- Traps the edge of the glass band that holds the magnets on a motor's rotor.
- Seat: an aluminium end plate with a step 66 across and 4 long, behind a rim 71 across. The rim's face is the datum.
- The band, 0.25 thick and still wet with epoxy, comes down over the rim's face and lies along the step.
- Must not stand above the rim, since the stator is close, nor beyond the step's end.
- Turns at 3,000 rpm and warms to 100 °C.
- Must not cut the glass as it goes on.
- 6,000 a year, two for each motor.

The edge of a wound band is where it would start to lift, so it needs an even squeeze all round and no fastener. A shrunk ring gives that. Over the glass the step measures 66.5; the ring's bore is 66.42, so it grips with 0.08. Heating it by 100 K opens it by 66.4 x 23e-6 x 100 = 0.15, enough to slip it on.

It is 6061-T6, aluminium like the plate below, so both grow alike and the grip hardly changes when warm.

The outside is 71, level with the rim. A width of 3.5 starts on the band at 0.25 and ends at 3.75, just inside the step. The leading edge of the bore has a 0.5 chamfer, so it rides over the fibres.

Tube is the right stock: the wall is only 2.3 mm, and bar would be nearly all waste.

The part in OpenSCAD (millimetres):

```openscad
// Securing ring. z = 0 is its leading face, which bears on the band, 0.25 from the rim's face; z points to the step's end.

$fn = 192;

LEAD_IN = 0.5;  // chamfer on the bore's leading edge
STATOR_ID = 73;
AIR_GAP = 0.75;
BAND_T = 0.25;
BAND_D = STATOR_ID - 2 * AIR_GAP;
MAGNET_D = BAND_D - 2 * BAND_T;
RING_W = 3.5;
RING_BORE = 66.42;

bore = RING_BORE / 2;

rotate_extrude()
    polygon([
        [bore + LEAD_IN, 0],
        [MAGNET_D / 2, 0],
        [MAGNET_D / 2, RING_W],
        [bore, RING_W],
        [bore, LEAD_IN]
    ]);
```
